In a robot finger, a steel link 2 mm thick turns on this pin through an eye of 2.05 mm, and pushes on it with about 60 N when 10 N presses the fingertip. The pin crosses a fork 9.1 mm wide with cheeks 2.95 mm thick, and the link runs in the middle. The cheeks' outer edges are rounded to 4 mm, and on the palm side the pin's axis lies 1.07 mm inside that rounding. The cheek toward the thumb may be drilled right through, up to 2.5 mm wide; the other has a blind hole, reamed to 2.05 mm for 1.15 mm of depth and ending at 1.65 mm. A fitter must be able to take the pin out from the thumb side alone, and nothing may stand proud there. 800 are needed a year.

A pressed dowel could not be knocked out of a blind hole, so this pin screws in. Its head is threaded M2.5 over 2.3 mm, with a 1.3 mm hexagon socket, and ends 0.7 mm below the flat of the cheek. Toward the palm the rounding takes most of that: the rim of the head's end face, 1.05 mm from the axis, is 2.12 mm into it, where the surface has dropped by 4 − √(4² − 2.12²) = 0.61 mm. The head is only about 0.1 mm below the surface there, while the pin's length and the hole's depth may each be 0.2 mm out by ISO 2768-m. As drawn, a head can therefore stand proud. Its outer end must lose 0.4 mm, which leaves 1.9 mm of thread and a pin 12.6 mm long: the head then lies about 0.5 mm below the surface, more than both errors together.

The shank is 2.02 mm, which gives the link 0.03 mm of play. On a span of about 10.6 mm, 60 N bends it with 60 × 10.6 / 4 = 159 N mm, or about 200 MPa. Strength is no problem, but the link rubs on it, so I take 420 stainless steel, turned, hardened and ground.

A neck of 1.9 mm under the head gives thread and grinding wheel room to run out. The far end tapers to 1.4 mm over 0.7 mm, to find the blind hole. At 13 mm long, the pin stops on the hole's floor and still has 0.95 mm of full shank in the far cheek.

The part in CadQuery (millimetres):

```python
"""Anchor pin."""

import cadquery as cq

PIN_D = 2.0
PIN_PRESS = 0.02
SCREW_PIN_HEAD, SCREW_PIN_NECK, SCREW_PIN_TIP, SCREW_PIN_KEY = (2.5, 2.3), (1.9, 0.7), (1.4, 0.7), (1.3, 1.2)  # across and long
ANCHOR_PIN_L = 13


def turned(*points):
    """A profile of (radius, z) revolved about z."""
    return cq.Workplane("XZ").polyline(points).close().revolve(360, (0, 0, 0), (0, 1, 0))


length = ANCHOR_PIN_L

(head_d, head), (neck_d, neck), (tip_d, tip), r, edge = SCREW_PIN_HEAD, SCREW_PIN_NECK, SCREW_PIN_TIP, (PIN_D + PIN_PRESS) / 2, 0.2
pin = turned((0, 0), (head_d / 2 - edge, 0), (head_d / 2, -edge), (head_d / 2, -head), (neck_d / 2, -head), (neck_d / 2, -head - neck), (r, -head - neck),
             (r, tip - length), (tip_d / 2, -length), (0, -length))
key = (
    cq.Workplane("XY")
    .transformed(rotate=(0, 0, 30))
    .polygon(6, SCREW_PIN_KEY[0], circumscribed=True)
    .extrude(-SCREW_PIN_KEY[1])
)

result = pin.cut(key)
```
